Three thin aluminium tubes of a drone's frame meet at this part: two booms in line, each with a motor, and a cross tube to the body.

- Datum: where the axes meet; x along the booms, y along the cross tube, z upward.
- Tubes: 8 mm outside, 7 inside. Booms end at x ±5, the cross tube at y 5.5.
- Each tube end has a slit across it, 1.6 wide and 7 deep. The cross tube's opens toward ±x; the booms' lie 10.5° from y, toward z.
- Three 1.2 mm wires from each boom turn into the cross tube without touching a cut edge.
- Load: 25 N upward on one boom, 92 mm from the datum.
- Room: x ±45, y up to 40.
- A fitter must be able to tell the −x motor (blade type A) from the +x motor (type B).
- No welding. 100,000 a year.

Without welding, the tubes are bonded into a moulded ABS tee. Its sleeve is 10.6 mm across and 48 mm long, with a branch to y 22.5. Booms enter 19 mm and the cross tube 17 mm, on four lands at 8.1 mm. Epoxy fills the rest, and two keys in each slit set the angle.

At a boom's inner end the tee alone carries 25 × 87 = 2,175 N mm. With 75 mm³ of section modulus that is 29 MPa, tolerable for ABS but not generous.

Inside, the passages narrow to 6.6 and 6.2 mm, less than the tubes' bore, so the wires clear the cut edges. A wedge in the middle turns each bundle into the branch.

Two bosses below take flat-ended screws that hold the booms while the epoxy cures. One pip under the −x end and two under the +x end name the blades. Five dimples and a rib mark the top. Three sliding cores form the bores.

The model, in CadQuery:

```python
"""Tee."""

from math import cos, radians, sin, tan
import cadquery as cq

SPAN = 92  # centre to each rotor axis, along and across
TILT = 10.5  # rise of the cross tubes
WALL = 1.2
DRAFT = 1
GAP = 0.1
PILOT_D = 1.3
TUBE_D, TUBE_L = 8, 74  # booms and cross tubes alike
TUBE_WALL = 0.5
BORE_D, SLEEVE_D, LEAD_IN = 8.2, 10.6, 0.3
LANDS_D, LAND_W = 8.1, 0.8  # four straight lands centre the tube in each drafted bore, and epoxy fills the rest
PASSAGE_D = 6.6
PAD_W, PAD_DROP = 3.6, 6.3  # boss of a set screw under the tee
SLIT_W = 1.6
SLIT_L = 7
TEE_HALF, TEE_BRANCH = 24, 22.5
TEE_SCREW_X = (-9, 9)
TEE_SHOULDER = 5.5
TEE_GUIDE = [(-2, -3.6), (-0.9, -1.6), (-0.4, 1.2)]  # half of the wedge that turns the leads into the branch
TEE_RIB_FROM, TEE_RIB_W, TEE_RIB_TOP = 5.4, 3, 5.8
DIMPLES, DIMPLE_PITCH, DIMPLE_Y, DIMPLE_D, DIMPLE_FLOOR = 5, 8, -1.6, 1.3, 4.7
TEE_PIPS, PIP_DROP = (-20, 17.5, 20), 5.7  # one pip points to the motor that takes blades A, two to blades B
BOOM_END = -13
TEE_STOP = SPAN + BOOM_END - TUBE_L


def both_sides(half):
    """A plan from its half at +y."""
    return [*half, *[(x, -y) for x, y in reversed(half)]]


def cone(at, way, d, length, draft=DRAFT):
    """A boss or core pin that is d across at its foot and narrows along way."""
    foot, head = d / 2, d / 2 - length * tan(radians(draft))
    at, way = cq.Vector(*at), cq.Vector(*way)
    return cq.Solid.makeCone(foot, head, length, at, way) if draft else cq.Solid.makeCylinder(foot, length, at, way)


def tube_seat(at, way, length, across):
    """The bore for a tube: it opens from its shoulder toward a chamfered mouth. Two keys stand at the shoulder, in the direction across."""
    plane, mouth = cq.Plane(at, across, way), BORE_D / 2 + (length - LEAD_IN) * tan(radians(0.5))
    half, top, land = SLIT_W / 2 - 0.07, SLIT_L - 0.8, LANDS_D / 2
    bore = (
        cq.Workplane("XZ")
        .polyline([(0, 0), (BORE_D / 2, 0), (mouth, length - LEAD_IN), (mouth + LEAD_IN / 2, length), (0, length)])
        .close()
        .revolve(360, (0, 0, 0), (0, 1, 0))
    )
    rib = (
        cq.Workplane("XZ")
        .polyline([(land, 0), (land + 1, 0), (land + 1, length - 1), (land + 0.5, length - 1), (land, length - 2.5)])
        .close()
        .extrude(LAND_W / 2, both=True)
    )
    for turn in range(45, 360, 90):
        bore = bore.cut(rib.rotate((0, 0, 0), (0, 0, 1), turn))
    plan = both_sides([(0, half + GAP / 2), (top - 1, half), (top, half - LEAD_IN)])
    key = (
        cq.Workplane("YZ", origin=(TUBE_D / 2 - TUBE_WALL, 0, 0))
        .polyline([(y, z) for z, y in plan])
        .close()
        .extrude(1)
    )
    for turn in (0, 180):
        bore = bore.cut(key.rotate((0, 0, 0), (0, 0, 1), turn))
    return cq.Workplane(obj=bore.val().moved(cq.Location(plane)))


def tee_bores():
    """The seats of the two booms and of the cross tube, each with its passage for the leads."""
    level = (0, cos(radians(TILT)), sin(radians(TILT)))
    guide = (
        cq.Workplane("XY")
        .polyline(TEE_GUIDE + [(-x, y) for x, y in reversed(TEE_GUIDE)])
        .close()
        .extrude(TUBE_D, both=True)
    )
    runs = [
        tube_seat((s * TEE_STOP, 0, 0), (s, 0, 0), TEE_HALF - TEE_STOP, level)
        .union(cone((s * TEE_STOP, 0, 0), (-s, 0, 0), PASSAGE_D, TEE_STOP))
        for s in (-1, 1)
    ]
    branch = tube_seat((0, TEE_SHOULDER, 0), (0, 1, 0), TEE_BRANCH - TEE_SHOULDER, (1, 0, 0)).union(
        cone((0, TEE_SHOULDER, 0), (0, -1, 0), PASSAGE_D - 0.4, TEE_SHOULDER)
    )
    return [bore.cut(guide) for bore in (*runs, branch)]


# the rib on the branch widens downward and ends flush with the mouth
rib = (
    cq.Workplane(cq.Plane((0, TEE_BRANCH, TEE_RIB_TOP), (0, 1, 0), (0, 0, -1)))
    .slot2D(2 * (TEE_BRANCH - TEE_RIB_FROM), TEE_RIB_W)
    .extrude(WALL, taper=-5)
    .cut(cq.Workplane("XZ", origin=(0, TEE_BRANCH, 0)).rect(2 * TEE_HALF, 2 * TEE_HALF).extrude(-TEE_BRANCH))
)

tee = (
    cq.Workplane("YZ", origin=(-TEE_HALF, 0, 0))
    .circle(SLEEVE_D / 2)
    .extrude(2 * TEE_HALF)
    .union(cone((0, 0, 0), (0, 1, 0), SLEEVE_D - 0.2, TEE_BRANCH, 0))
    .union(rib)
)
for x in TEE_SCREW_X:
    tee = tee.union(cone((x, 0, -PAD_DROP), (0, 0, 1), PAD_W, 2, -10))
for x in TEE_PIPS:
    tee = tee.union(cone((x, 0, -PIP_DROP), (0, 0, 1), DIMPLE_D, 0.8, -10))
for bore in tee_bores():
    tee = tee.cut(bore)
for x in TEE_SCREW_X:
    tee = tee.cut(cone((x, 0, 0), (0, 0, -1), PILOT_D, PAD_DROP, 0))
tee = tee.cut(
    cq.Workplane("XY", origin=(0, DIMPLE_Y, DIMPLE_FLOOR))
    .rarray(DIMPLE_PITCH, 1, DIMPLES, 1)
    .circle(DIMPLE_D / 2)
    .extrude(1)
)

result = tee
```
